An electrical cabinet has two doors side by side, each 400 × 700 mm. Between their openings only a strip of the front sheet is left: 50 mm wide, 660 mm high and 3 mm thick. Both doors have to be drawn against it, evenly enough to seal. Two cabinets a year.

Datum is the strip's centre. Each door has three M6 × 20 screws, 15 mm to its side of the centreline, at mid-height and 280 mm above and below. Door, squeezed gasket and front sheet together are 10 mm thick. The gasket is foam, squeezed from 6 to 4 mm. The doors are opened often, and the cabinet stands in cement dust. Whatever you add must stay behind the sheet. There the cabinet's folded bottom lip begins 20 mm below the openings.

Three millimetres of sheet gives an M6 screw only three turns of thread, and a strip that slender bows between screws. One flat bar behind it cures both.

The bar is 50 mm wide, the same as the strip, so it does not narrow the openings. Its length of 696 mm runs 18 mm past each end of the 660 mm opening, onto solid sheet, so the strip is stiffened over its whole free height. With 20 mm at the bottom it would end exactly at the cabinet's lip, and a bar sawn slightly long would foul it; 18 mm leaves a gap of 2 mm. The top has no such neighbour, but is cut to match, so that the bar fits either way up.

It is 6 mm thick. The screws reach 10 mm beyond the front sheet, so they fill all six turns and project 4 mm. Six M6 holes serve both doors.

S235 flat bar comes in this section. It is sawn to length, drilled and tapped, then welded behind the sheet.

The part in CadQuery (millimetres):

```python
"""Lip bar, about its own centre: x runs up the strip, y across it. DOOR_AT is measured from the middle of the cabinet's front, 55 above the strip's centre."""

import cadquery as cq

BOTH = (-1, 1)
LIP_BAR = (696, 50, 6)  # its lower end stays 2 clear of the cabinet's lip
DOOR = (400, 700)
DOOR_AT = (205, -55)
DOOR_SEAL = (20, 6)
DOOR_SCREWS = (-280, 0, 280)


def plate(length, width, thickness, *holes):
    """A rectangular plate about its middle; holes are (diameter, places)."""
    piece = cq.Workplane("XY").box(length, width, thickness)
    for d, places in holes:
        piece = piece.faces(">Z").workplane(origin=(0, 0, 0)).pushPoints(places).hole(d)
    return piece


def door_screws():
    return [(way * (DOOR_AT[0] - (DOOR[0] - DOOR_SEAL[0]) / 2), DOOR_AT[1] + y) for way in BOTH for y in DOOR_SCREWS]


result = plate(*LIP_BAR, (6, [(y - DOOR_AT[1], x) for x, y in door_screws()]))
```
